In each pole of a 125 A breaker a rocker swings the live contact and shows its position at the front. Origin: its shaft axis and the pole's middle plane (z), contacts just touching.

- Bearings: a 3.2 mm bore beyond z -4.7 and a 3.1 mm bore beyond z 6.3.
- Swing: 15° to open, counter-clockwise seen from +z, where a case rib, up to z -1.7, stops it at (-5.7, 9.1), 10.7 mm from the axis, and about 7° further when closed.
- A steel pin, 2 x 12 mm, at (3, 11.5), z -7.4 to 4.6, carries the contact (z ±1.5) and a pawl (z 1.6 to 4.6). They load it with about 25 N each, in opposite directions.
- A latch and its spring, z 2.8 to 6, need a rest at (-6, -1.9). The latch turns on the shaft, in a 3.15 mm bore from z 1.6 to 6.2; the contact has a 4.6 mm hole there, which rests on the shaft until the contacts touch.
- Window: x -0.8 to 1.8, z -11 to -7, inner face at y 16.8. It must be filled at both ends of the swing, by different areas, for two colours printed later.

6,000 a year; 40 °C outside the case.

The rocker holds a live contact and sits behind a window, so it has to insulate. It is moulded in glass-filled, flame-retardant PBT, with shaft, stop lug, rest peg and flag in one piece.

The shaft is 3 mm thick and ends at z ±7.9, inside both bearings. The lever is a plate 1.8 mm thick on one side of the contact, which leaves the other side to pawl and latch.

The steel pin is pressed into a blind boss, 0.02 mm tight. Pawl and contact tilt it with 25 x 4.7 - 25 x 1.6 = 78 N mm. Over 5.8 mm of grip that is about 7 MPa on the plastic.

The flag is a rim 1 mm thick at radius 16.5, 0.3 mm inside the window, and reaches sideways to z -11.2. Its 33° are just enough: at OFF the window shows one end of the rim, at ON the other, so each can take its own colour.

A 2.1 mm peg, up to z 7.2, serves latch and spring.

The part in CadQuery (millimetres):

```python
"""Main rocker."""

import math
import cadquery as cq

DRAFT = 0.5
PLAY = 0.1
WALL = 1.2
RIB_T = 1
SHAFT_D = 3
SHAFT_END = 7.9
HUB_D = 5.2
LEVER_IN, LEVER_OUT, CONTACT_TOP, LATCH_TOP = 2.8, 4.6, 1.5, 6.2
PIN, DOWEL_L, DOWEL_PRESS, FLAG_R = (3, 11.5), 12, 0.02, (15.5, 16.5)
STOP_LUG = (-2, 10.5)
STOP_LUG_R = 1.2
REST_PEG, REST_PEG_D, PEG_ARM_RADII = (-6, -1.9), 2, (2, 1.4)

flag_z = (-11, -7)
pin_d = 2
flag = (68, 101)
contact_t = 3
contact_seat = CONTACT_TOP - contact_t - PLAY


def polar(radius, angle, centre=(0, 0)):
    return (centre[0] + radius * math.cos(math.radians(angle)), centre[1] + radius * math.sin(math.radians(angle)))


def heading(start, end):
    return math.degrees(math.atan2(end[1] - start[1], end[0] - start[0]))


def disc(centre, diameter, z0, z1):
    return cq.Workplane("XY", origin=(*centre, z0)).circle(diameter / 2).extrude(z1 - z0)


def drafted(centre, diameter, z0, z1):
    """A disc with the mould's draft: full size at z0, smaller at z1."""
    end_r = diameter / 2 - abs(z1 - z0) * math.tan(math.radians(DRAFT))
    return (
        cq.Workplane("XZ", origin=(*centre, 0))
        .polyline([(0, z0), (diameter / 2, z0), (end_r, z1), (0, z1)])
        .close()
        .revolve(360, (0, 0, 0), (0, 1, 0))
    )


def arm(a, b, radii, z0, z1):
    """Two round ends and the tangents between them."""
    radius_a, radius_b = radii
    spread = math.degrees(math.acos((radius_a - radius_b) / math.dist(a, b)))
    way = heading(a, b)
    return (
        cq.Workplane("XY", origin=(0, 0, z0))
        .moveTo(*polar(radius_a, way + spread, a))
        .threePointArc(polar(radius_a, way + 180, a), polar(radius_a, way - spread, a))
        .lineTo(*polar(radius_b, way - spread, b))
        .threePointArc(polar(radius_b, way, b), polar(radius_b, way + spread, b))
        .close()
        .extrude(z1 - z0)
    )


# Flat lever: flag sector and the arms to the pin and the rest peg
sector = (
    cq.Workplane("XY", origin=(0, 0, -LEVER_OUT))
    .lineTo(*polar(FLAG_R[1], flag[0]))
    .threePointArc(polar(FLAG_R[1], sum(flag) / 2), polar(FLAG_R[1], flag[1]))
    .close()
    .extrude(LEVER_OUT - LEVER_IN)
)
lever = (
    sector
    .union(arm((0, 0), PIN, (HUB_D / 2, HUB_D / 2), -LEVER_OUT, -LEVER_IN))
    .union(arm((0, 0), REST_PEG, PEG_ARM_RADII, -LEVER_OUT, -LEVER_IN))
)

# Flag rim, drafted on all four sides
rim_end = flag_z[0] - 2 * PLAY
rim_l = -LEVER_IN - rim_end
inset = rim_l * math.tan(math.radians(DRAFT))
ring = (
    cq.Workplane("XZ")
    .polyline([
        (FLAG_R[0], -LEVER_IN),
        (FLAG_R[1], -LEVER_IN),
        (FLAG_R[1] - inset, rim_end),
        (FLAG_R[0] + inset, rim_end),
    ])
    .close()
    .revolve(360, (0, 0, 0), (0, 1, 0))
)
rim = (
    cq.Workplane("XY", origin=(0, 0, -LEVER_IN))
    .polyline([(0, 0), *[polar(2 * FLAG_R[1], angle) for angle in flag]])
    .close()
    .extrude(-rim_l, taper=DRAFT)
    .intersect(ring)
)
lever = lever.union(rim)

# Hub and stop lug
lever = (
    lever
    .union(disc((0, 0), HUB_D, -LEVER_OUT, contact_seat))
    .union(arm(PIN, STOP_LUG, (HUB_D / 2, STOP_LUG_R), -LEVER_OUT, contact_seat))
)

# Shaft, drafted and chamfered at its front end, and rest peg
slope = math.tan(math.radians(DRAFT))
tip_r = SHAFT_D / 2 - (SHAFT_END - contact_seat) * slope
shaft = (
    cq.Workplane("XZ")
    .polyline([
        (0, contact_seat),
        (SHAFT_D / 2, contact_seat),
        (tip_r + 2 * PLAY * slope, SHAFT_END - 2 * PLAY),
        (tip_r - 2 * PLAY, SHAFT_END),
        (0, SHAFT_END),
    ])
    .close()
    .revolve(360, (0, 0, 0), (0, 1, 0))
)
lever = (
    lever
    .union(disc((0, 0), SHAFT_D, -SHAFT_END, -LEVER_OUT))
    .union(shaft)
    .union(drafted(REST_PEG, REST_PEG_D + PLAY, -LEVER_IN, LATCH_TOP + RIB_T))
)

# Boss and press-fit hole for the dowel
lever = (
    lever
    .union(drafted(PIN, HUB_D, -LEVER_OUT, LEVER_OUT - DOWEL_L - WALL))
    .cut(disc(PIN, pin_d - DOWEL_PRESS, LEVER_OUT - DOWEL_L, LEVER_OUT))
)

result = lever
```
